Cables run through the middle of a robot's wrist joint, where a rotor spins at 3000 rpm. A tube has to keep them off it. It turns slowly with the joint's output.

All lengths are from the tube's output end.
- Output flange: a bore of 15.05 mm from 0 to 8.5, in which the tube is bonded. It must stop against the flange's inner face at 8.5.
- Reducer and rotor: the smallest bore round the tube is 19 mm.
- Ball bearing: bore 15 mm, from 88 to 92. It must be free to float by 0.5 mm.
- Encoder ring: bore 15.02 mm, from the bearing to 99.8, held by a set screw.
- A circuit board begins at 102. The rubber grip in its hole, which holds the cables and doesn't turn, begins at 100.6.
- Inside: four cables of 3 mm that twist by up to ±270°. One has a 4.5 mm plug that must pass.

Yearly need: 450.

The brief asks for a thin, straight, smooth tube with two true ends. Drawn 6061 tube gives the first, and two short turning cuts give the second.

The middle keeps a stock outside diameter of 17.46 mm, which leaves 0.77 mm all round in the 19 mm bore. Each end is turned to 15 mm. The front shoulder, at 8.5 mm, sets the tube's place in the flange. The rear shoulder stops 0.5 mm short of the bearing, so the bearing isn't squeezed if lengths vary.

The bore is 13 mm. Four 3 mm cables fill about a fifth of it, so they can twist freely and the plug can pass. That leaves a 1 mm wall at the ends, enough because the tube carries no load from the arm.

The tube is 99.8 mm long and ends 0.8 mm before the rubber grip in the board. It is tumbled after turning, since a sharp edge would cut the twisting cables.

The model, in OpenSCAD:

```openscad
// Small cable tube. Its output end, from which the brief measures, is at z = -57; the tube runs up from there.

$fn = 96;

LEAD_IN = 0.5;
SHEET = 3.04;

OUTPUT_PILOT = 3;
RUN_GAP = 1;  // between a housing's mouth and the flange that turns before it
RING_T = 1.6;
READER = [12, 16, 2];
READER_GAP = 0.6;
RING_HUB = [3, 3.6];
TUBE_FLOAT = 0.5;
PLATE_UP = 12;

// One size of joint. z is its axis, 0 at the side port; the output looks down, the cap up.
mouth = -45;  // z of the housing's open end
reducer_output = [54, 20, 40, 29];  // diameter, height before the flange's seat, bolt circle, pilot bore
reducer_body = [64, 20];  // diameter, depth behind the flange
stack = 12;
winding = 4.5;  // height of the end windings
bearing = [35, 47, 7];  // the rotor's rear bearing: bore, outside, width
web = 6;  // of the output flange
sink = 5;  // the reducer stands this deep in the output flange
tube = [15, 17.46, 13];  // the cable tube: its journals, its body, its bore
tube_bearing = [15, 21, 4];  // at its tail: bore, outside, width

face = mouth - RUN_GAP - sink;  // the reducer's output face
seat = face + reducer_output[1];  // the reducer's flange
body_end = seat + reducer_body[1];
stack_z = body_end + winding + 1.5;
wall_z = stack_z + stack + winding + 1.5;  // the carrier's rear wall
back = wall_z + bearing[2];
plate_z = back + PLATE_UP;
plate_top = plate_z + SHEET;
ring_z = plate_top + READER[2] + READER_GAP;  // the output encoder's ring

module cable_tube_section() {
    journal = tube[0] / 2;
    body = tube[1] / 2;
    bore = tube[2] / 2;
    front = face - web;
    shoulder = face + OUTPUT_PILOT - LEAD_IN;
    rear = plate_top - tube_bearing[2] - TUBE_FLOAT;
    tail = ring_z + RING_T + RING_HUB[1];
    polygon([
        [bore, front],
        [journal - 0.3, front],
        [journal, front + 0.3],
        [journal, shoulder],
        [body, shoulder],
        [body, rear],
        [journal, rear],
        [journal, tail - 0.3],
        [journal - 0.3, tail],
        [bore, tail]
    ]);
}

rotate_extrude() cable_tube_section();
```
